This part keeps a mini stapler's steel base off the desk and the hand. Heights are from the desk, distances back from the staple line.

- Base plate: 1 mm thick, underside at 3.3 mm. It is 23.4 mm wide at the staple line, narrows to 16.9 mm at 28.5 mm back and ends at 55.2 mm. From 53.3 mm back its underside is stepped up to 5 mm.
- Plate openings: a 2.4 mm hole at 10 mm, a 6 mm hole for the coil spring at 36.7 mm and a 2.4 × 3 mm slot at 44 mm. A 5 mm wide tab reaches 7 mm ahead of the line.
- The plate's hollow anvil presses down with 120 N along its foot, about 4 mm ahead of the line and 5 mm behind it.
- A coil spring, 4.1 mm inside, stands at 36.7 mm on a seat 1.7 mm high. It pushes down with up to 5.1 N.
- The plate's ears carry the hinge pin at 49 mm, 11.1 mm high. Its 3 mm head and riveted end need tool access from both sides.
- Paper lies at 5.6 mm; stay below it up to 24 mm back.
- The rear edge of the stapler's cap comes down to 16.2 mm at 44.2 mm back; stay below it.
- Indoor use; 500,000 a year.

The shell has to carry the plate, stay fixed to it and feel smooth, so it is an injection-moulded ABS tray with a rounded rim.

Ribs 1 mm thick hold the plate at 3.3 mm. Two stand at the anvil's foot, where 120 N over two 20 mm lengths gives 6 MPa even if only half their thickness bears.

Two 2.2 mm studs pass through the plate and are heat staked into 4.7 mm heads. They stand on either side of the coil spring, so its push can't lever the shell away from the plate. The rear one takes most of it: 5.1 × 26.7 / 34 = 4 N.

A 3.6 mm peg centres the spring. At the rear, the sides rise into cheeks that cover the hinge. Their 4 mm holes clear the pin's head and the riveting tools, and each needs a side core. At 44.2 mm back the cheeks are 16.1 mm high, only 0.1 mm under the cap's edge. The cap has 0.2 mm of play on the hinge pin, so it can sink 0.1 mm and rub on them: the cheeks' tops must come down by 0.3 mm. The mould parts 1.2 mm above the desk. Below that the foot slopes inward, and above it the outside has 1 degree of draft.

CAD program (FreeCAD, mm):

```python
"""Base shell."""

import FreeCAD as App
import Part
from FreeCAD import Vector
from math import cos, radians, sin, tan


def turned(y, z, angle):
    """A point (y, z), lifted about the hinge."""
    a = radians(angle)
    return y * cos(a) + z * sin(a), z * cos(a) - y * sin(a)


REACH, STACK = 49, 1.2  # staple line to hinge; 12 sheets, on which the magazine lies level
PIN_HEAD = (3, 0.9)
LIFT = 7.7
SHEET = 0.8
DRAFT = 1
PLAY = 0.2
RIB_T = 1
CHANNEL = 13
FLOOR, MAG_TAIL = -3.5, 6  # the staple magazine's floor and tail, from the hinge
UNDER = FLOOR - SHEET
DIMPLE_Y = -12
PLATE_T = 1
PLATE_Z = 3.3
ANVIL_Y = 0.3
ANVIL_H = 1.3
PLATE_TOP, ANVIL_TOP = PLATE_Z + PLATE_T, PLATE_Z + PLATE_T + ANVIL_H
PIN_Z, TAIL_Y, THROAT = ANVIL_TOP + STACK - UNDER, REACH + 6.5, 26.5  # the paper stops at the ears
STEP_H = PIN_Z + turned(MAG_TAIL, UNDER, LIFT)[1] - PLATE_TOP
EAR_PLAY = 0.3  # in all; the ears guide the magazine from the throat to its tail
EAR_IN = (CHANNEL + EAR_PLAY) / 2 + SHEET
EAR_X, EAR_Y, APRON_Y, TAPER = EAR_IN + PLATE_T, 28.5, -4.7, tan(radians(6.5))
APRON_X = EAR_X + (EAR_Y - APRON_Y) * TAPER
TAB_W = 5
TAB_L = 2
TAB_Y = -6
PLATE = [(0, APRON_Y - 2, 38), (APRON_X, APRON_Y, 5.5), (EAR_X, EAR_Y, 30), (EAR_X, TAIL_Y - 0.3)]
STUD_Y, STUD_D, STUD_HEAD, STUD_PIP = 10, 2.2, (4.7, 0.7), (0.6, 0.2)
REAR_STUD_Y = 44
SHELL = [(0, -10.1, 24), (12.2, -7, 8), (13.8, 12, 50), (10.8, 31, 40), (10.6, TAIL_Y, 2.6)]
SHELL_PART, SHELL_FLOOR, RIM_R, FOOT_R, FOOT_SLOPE = 1.2, 1.7, 2.3, 0.8, 20
CHEEK = [(-12, SHELL_PART), (TAIL_Y + 1, SHELL_PART), (TAIL_Y + 1, PIN_Z - 4), (REACH + 5, PIN_Z + 7.8, 6),
         (THROAT + 5, PIN_Z + 1.3, 5), (THROAT, ANVIL_TOP, 5), (-12, PLATE_TOP)]  # its top lies two head diameters from the pin
CHEEK_HOLE = PIN_HEAD[0] + 1  # room for the pin's head and the riveting tools
SHELL_RIBS = (-4, ANVIL_Y, 5, 24, REAR_STUD_Y)
PEG_D = 3.6
PEG_H = 1
PEG_Y = REACH + turned(DIMPLE_Y, UNDER, LIFT / 2)[0]


def both(half):
    """A whole outline from its right half."""
    return half + [(-u, *rest) for u, *rest in reversed(half) if u]


def outline(corners, z=0, grow=0):
    """A closed wire with rounded corners, counterclockwise, grown outwards."""
    points = [Vector(c[0], c[1], z) for c in corners]
    bends = []
    for i, p in enumerate(points):
        back = (points[i - 1] - p).normalize()
        ahead = (points[(i + 1) % len(points)] - p).normalize()
        inner = (back + ahead).normalize()
        half = back.getAngle(ahead) / 2
        out = grow if ahead.cross(back).z > 0 else -grow  # hollow corners grow the other way
        r = corners[i][2] + out if len(corners[i]) == 3 else 0
        p = p - inner * (out / sin(half))
        bends.append((p + back * (r / tan(half)), p + inner * (r / sin(half) - r), p + ahead * (r / tan(half)), r))
    edges = []
    for (start, middle, end, r), following in zip(bends, bends[1:] + bends[:1]):
        if r:
            edges.append(Part.Arc(start, middle, end).toShape())
        edges.append(Part.makeLine(end, following[0]))
    return Part.Wire(edges)


def drafted(corners, z, height, taper, grow=0):
    """An outline drawn out along z, narrowing by the taper."""
    far = grow - abs(height) * tan(radians(taper))
    return Part.makeLoft([outline(corners, z, grow), outline(corners, z + height, far)], True, True)


def across(corners, start=-20, width=40):
    """A side outline (y, z), drawn out along x."""
    solid = Part.Face(outline(corners)).extrude(Vector(0, 0, width))
    solid.Placement = App.Placement(Vector(start, 0, 0), App.Rotation(Vector(1, 1, 1), 120))
    return solid


def stud(d, grip, head, at):
    """A stud along z, with its head."""
    shank = Part.makeCylinder(d / 2, grip, at)
    return shank.fuse(Part.makeCylinder(head[0] / 2, head[1], at + Vector(0, 0, grip)))


def emboss(d, h, at, way):
    """A round emboss with walls at 45 degrees."""
    return Part.makeCone(d / 2 + h, d / 2, h, at, way)


studs = [(0, STUD_Y), (0, REAR_STUD_Y)]
shell = drafted(both(SHELL), SHELL_PART, 20, DRAFT).common(across(CHEEK))
front = Vector(0, -9.3, PLATE_TOP + 0.1)
rim = min(shell.Edges, key=lambda e: (e.CenterOfMass - front).Length)
shell = shell.makeFillet(RIM_R, [rim])  # runs on round the rim
foot = drafted(both(SHELL), SHELL_PART, -SHELL_PART, FOOT_SLOPE)
shell = shell.fuse(foot)
bottom = min(shell.Faces, key=lambda f: f.CenterOfMass.z)
shell = shell.makeFillet(FOOT_R, bottom.Edges)

pocket = drafted(both(PLATE[:-1] + [(EAR_X, TAIL_Y + 2)]), SHELL_FLOOR, 20, -DRAFT / 2, PLAY / 2)
# ribs and bosses that carry the plate
ribs = [
    Part.makeBox(30, RIB_T, PLATE_Z - SHELL_FLOOR, Vector(-15, y - RIB_T / 2, SHELL_FLOOR))
    for y in SHELL_RIBS
]
bosses = [
    Part.makeCylinder((STUD_D + RIB_T) / 2, PLATE_Z - SHELL_FLOOR, Vector(x, y, SHELL_FLOOR))
    for x, y in studs
]
supports = ribs[0].multiFuse(ribs[1:] + bosses).removeSplitter()
# back wall under the plate's step
back = Part.makeBox(
    30, 2 * SHELL_FLOOR, PLATE_Z + STEP_H - SHELL_FLOOR, Vector(-15, TAIL_Y - SHELL_FLOOR, SHELL_FLOOR)
)
pocket = pocket.cut(supports).cut(back)
floor_edges = [
    e for e in pocket.Edges
    if abs(e.CenterOfMass.z - SHELL_FLOOR) < 1e-4 and e.CenterOfMass.y < TAIL_Y
]
pocket = pocket.makeFillet(0.4, floor_edges)
tab = Part.makeBox(
    TAB_W + 2 * PLAY, TAB_L + 2 * PLAY, 3, Vector(-TAB_W / 2 - PLAY, TAB_Y - TAB_L / 2 - PLAY, PLATE_Z)
)
shell = shell.cut(pocket).cut(tab)

# peg in the return spring
shell = shell.fuse(Part.makeCylinder(PEG_D / 2, PEG_H, Vector(0, PEG_Y, SHELL_FLOOR)))

for x, y in studs:
    shell = shell.fuse(stud(STUD_D, PLATE_T, STUD_HEAD, Vector(x, y, PLATE_Z)))
    # the staking tool leaves a pip
    shell = shell.cut(emboss(*STUD_PIP, Vector(x, y, PLATE_Z + PLATE_T + STUD_HEAD[1]), Vector(0, 0, -1)))

shell = shell.cut(Part.makeCylinder(CHEEK_HOLE / 2, 40, Vector(-20, REACH, PIN_Z), Vector(1, 0, 0)))

result = shell
Part.show(result)
```
